In the lid of a tube heater, a latch tongue hangs on a loose pin, 3 mm in diameter and 24 mm long. Your bracket keeps that pin in the lid, supports the latch spring and stops the release button. The clamped lid makes the tongue pull the pin down with 102 N.

From the pin's axis:

- The lid offers two bosses for 2.9 mm screws, 1.5 mm rearward and 15.5 mm either side. They end level with the pin's underside.
- The tongue is 16 mm wide, curled round the pin to a radius of 2.8 mm, and hangs down. Upright, its back is 2.8 mm rearward; from there it swings forward.
- Spring and button share an axis 7.5 mm below. The spring, 6 mm across, pushes rearward with up to 8.6 N and needs its seat 8.5 mm behind the pin. The button's 4 mm stem must stop at that same plane.
- A moving plate passes 10.8 mm behind the pin.

Annual quantity is 1,500.

One bent strip does all three jobs. It is laser cut from 1.5 mm stainless 304 and bent once.

The flat part, 40 mm wide, screws up against the bosses and closes the pin's seats from below. A slot 16.8 mm wide, open to the front, lets the tongue through. The pin then rests on 3.6 mm of metal at each end.

With a screw on each side the pull is shared, 51 N each. If the pin bears at the slot's edge, 7.1 mm from the screw, the section through the screw hole sees 51 x 7.1 / (9.8 x 1.5² / 6) = 99 MPa, about half of yield.

The flange turns down 9 mm. That is just enough to back the spring to its lower edge, and the inside bend radius of 1.5 mm ends where the spring's upper edge begins, so the spring sits flat. The flange's rear face stays 0.8 mm clear of the moving plate.

CAD program (OpenSCAD, mm):

```openscad
// Latch bracket. Carries the tongue's pin between two screws; its flange seats the spring and stops the button.
// x runs forward and z up. z = 0 is the face against the bosses, so the pin's axis lies at x = 27.8, z = 1.5;
// PIVOT's height of 19 is the lid's and is not used here.

$fn = 96;
eps = 0.01;

PIVOT = [27.8, 0, 19];
TONGUE_T = 1.2;
TONGUE_W = 16;
TONGUE_R = 1.6;
BRACKET_X = [17.8, 30.8];
BRACKET_W = 40;
BRACKET_T = 1.5;
BRACKET_DROP = 9;
BRACKET_HOLES = [[26.3, -15.5], [26.3, 15.5]];

rear = BRACKET_X[0];
front = BRACKET_X[1];
t = BRACKET_T;

function arc(c, r, from, to, n = 24) =
    [for (i = [0:n]) let (a = from + (to - from) * i / n) c + r * [cos(a), sin(a)]];

module rounded_rectangle(size, r) {
    offset(r = r) square([size.x - 2 * r, size.y - 2 * r], center = true);
}

// L profile, x across and z up, with both bend radii about one centre
module section() {
    bend = [rear + 2 * t, -2 * t];
    polygon(concat(
        arc(bend, 2 * t, 90, 180),
        [[rear, -BRACKET_DROP], [rear + t, -BRACKET_DROP]],
        arc(bend, t, 180, 90),
        [[front, -t], [front, 0]]
    ));
}

module bracket() {
    difference() {
        rotate([90, 0, 0])
            linear_extrude(BRACKET_W, center = true) section();

        // tongue notch and screw holes
        translate([0, 0, -t - eps])
            linear_extrude(t + 2 * eps) {
                translate([front, 0])
                    rounded_rectangle([2 * (front - PIVOT.x + TONGUE_R + TONGUE_T + 0.3), TONGUE_W + 0.8], 0.4);
                for (p = BRACKET_HOLES)
                    translate(p) circle(1.6);
            }
    }
}

bracket();
```
